Behind the motor of a robot joint, one part closes the housing, holds the rear shaft bearing and carries the brake, encoders and circuit board.

Datum: the housing's seat; plus is rearward. Angles are from the wire window, anticlockwise seen from the rear.
- Housing: pilot bore Ø85 before the seat, room Ø110 behind it, four M4 threads on Ø99 at 68, 160, 200 and 292°.
- The motor's winding ends at −7.5 mm. A brake disc of 25 mm radius spins from +8.5 mm. Under it a friction washer of 17 mm radius spins from +7.5 mm, on a spacer whose Ø28 head starts at +5.5 mm.
- Bearing 20 × 32 × 7 from −5 to +2 mm, with a 1.5 mm spring washer behind it.
- Brake pin guide: Ø11, 27 mm from the axis at 105°. It takes a side load of about 100 N, with short blows above that.
- Motor leads: Ø10 passage, 35.5 mm out at 180°.
- Wires: 22 mm wide at 0°, free beyond 44 mm from the axis.
- Board posts: M3, on Ø96 at 45, 135, 225 and 315°.
- Brake solenoid: two M2.5 screws 25 mm apart, astride 105°, their midpoint 28.5 mm from the axis.
- Encoder readers: two M2.5 screws 11 mm apart, astride 255°, their midpoint 33 mm from the axis.
- Brake guard: M2.5, on Ø60 at 35 and 165°.
- Cable tie post: M3, 40 mm out at 0°.

3,000 a year.

One disc can do all this, if it is thick where the brake needs it. I turn it from 6061-T6: a plate 7 mm thick and Ø108, with a spigot of Ø84.97 that reaches 5 mm into the pilot bore. Bearing seat and pilot are turned together, so the shaft stays in line with the housing.

The spigot makes the middle 12 mm thick. The pin guide therefore gets a reamed hole 12 mm long, which spreads the side load. The spigot ends 2.5 mm short of the winding, and the rear face lies 1.5 mm under the spinning disc and 0.5 mm under its friction washer.

The Ø32 bearing seat ends in a lip, which backs the spring washer. The lip's Ø29 bore clears the brake's spacer by 0.5 mm a side. Four M4 screws sit in counterbores, with their heads below the rear face. That face is flat and takes the threads for posts, brake and encoders, so they all measure from one plane. A notch with 3.5 mm corners clears the wires.

The model, in OpenSCAD:

```openscad
// Large end shield. The brief's datum, the housing's seat, lies at Z = 24; Z points rearward, and X to the wire window.

$fn = 96;
eps = 0.01;

LEAD = 0.5;  // lead-in chamfer
BREAK = 0.3;  // broken edge
PILOT = 0.015;  // a side, off a locating spigot
SHIELD_SCREW = 4;
CLEAR = 4.5;
COUNTERBORE = 7.5;
SUNK = 0.2;  // heads lie so far under their face
UNIT_SCREW = 2.5;
POST = 3;
POST_FLATS = 5;
STAR_ROOM = 1;
BEARING_SPRING = 1.5;
GUARD_WALL = 1;
GUARD_EAR = 5;
GUARD_ANGLES = [35, 165];

rear_bearing = [20, 32, 7];
lead = [35.5, 180];
lead_hole = 10;
seat = 24;
pilot_r = 42.5;
room_r = 55;
shield_spigot = 5;
shield_h = 7;
shield_circle = 99;
shield_angles = [68, 160, 200, 292];
star_r = 25;
solenoid = [16, 19, 22];
pin = 8;
sleeve = 11;
brake_angle = 105;
reader_r = 33;
reader_angle = 255;
flat = 44;
post_circle = 96;
post_angles = [45, 135, 225, 315];
window = [22, 38];

READER_SPAN = 11;
NOTCH_CORNER = 3.5;

rear_z = seat - shield_spigot;
deck = seat + shield_h;
through = deck - rear_z;
pin_r = star_r + pin / 4;
guard_r = star_r + STAR_ROOM + GUARD_WALL;

function xy(p) = [p[0], p[1]];
function toward(a, b, d) = a + (b - a) * d / norm(b - a);

// The outline through (r, z) corners; a third number chamfers its corner.
function chamfered(corners) =
    let (n = len(corners))
    [for (i = [0 : n - 1])
        let (here = xy(corners[i]),
             before = xy(corners[(i + n - 1) % n]),
             after = xy(corners[(i + 1) % n]))
        each len(corners[i]) > 2
            ? [toward(here, before, corners[i][2]), toward(here, after, corners[i][2])]
            : [here]];

// Places on the deck, at a radius and the given angles.
module polar(r, angles) {
    for (a = angles)
        rotate(a) translate([r, 0, deck]) children();
}

// A hole down from Z = 0, with a counterbore [diameter, depth] or a countersink to the diameter cone.
module drill(d, depth, sink = [0, 0], cone = 0) {
    translate([0, 0, -depth - eps]) cylinder(d = d, h = depth + 2 * eps);
    if (sink[0] > 0)
        translate([0, 0, -sink[1]]) cylinder(d = sink[0], h = sink[1] + eps);
    if (cone > 0)
        rotate_extrude()
            polygon([[0, (d - cone) / 2], [d / 2, (d - cone) / 2], [cone / 2, 0], [cone / 2, eps], [0, eps]]);
}

module shield_holes() {
    polar(shield_circle / 2, shield_angles)
        drill(CLEAR, shield_h, sink = [COUNTERBORE, SHIELD_SCREW + SUNK]);
}

module post_threads() {
    polar(post_circle / 2, post_angles) drill(POST, shield_h);
}

// Two threads through the end shield, astride a radial line.
module unit_threads(r, span, angle) {
    rotate(angle)
        for (side = [-1, 1])
            translate([r, side * span / 2, deck]) drill(UNIT_SCREW, through);
}

module solenoid_threads() {
    unit_threads(pin_r + 1.5, solenoid[1] + 6, brake_angle);
}

module reader_threads() {
    unit_threads(reader_r, READER_SPAN, reader_angle);
}

module guard_threads() {
    polar(guard_r + (GUARD_EAR + 1) / 2, GUARD_ANGLES) drill(UNIT_SCREW, through);
}

module tie_thread() {
    polar(pilot_r - POST_FLATS / 2, [0]) drill(POST, through);
}

module sleeve_hole() {
    polar(pin_r, [brake_angle]) drill(sleeve, through, cone = sleeve + 2 * BREAK);
}

module wire_lead_hole() {
    polar(lead[0], [lead[1]]) drill(lead_hole, through, cone = lead_hole + 2 * BREAK);
}

module end_shield_profile() {
    r = room_r - 1;
    pilot = pilot_r - PILOT;
    bearing_r = rear_bearing[1] / 2;
    stop = rear_z + rear_bearing[2] + BEARING_SPRING;
    polygon(chamfered([
        [bearing_r, rear_z, BREAK],
        [pilot, rear_z, LEAD],
        [pilot, seat],
        [r, seat, BREAK],
        [r, deck, LEAD],
        [bearing_r - 1.5, deck, BREAK],
        [bearing_r - 1.5, stop],
        [bearing_r, stop]
    ]));
}

module wire_notch() {
    translate([flat, -window[0] / 2, seat - eps])
        linear_extrude(shield_h + 2 * eps)
            offset(r = NOTCH_CORNER) offset(delta = -NOTCH_CORNER)
                square([30, window[0]]);
}

difference() {
    rotate_extrude($fn = 360) end_shield_profile();
    wire_notch();
    shield_holes();
    post_threads();
    solenoid_threads();
    reader_threads();
    guard_threads();
    tie_thread();
    sleeve_hole();
    wire_lead_hole();
}
```
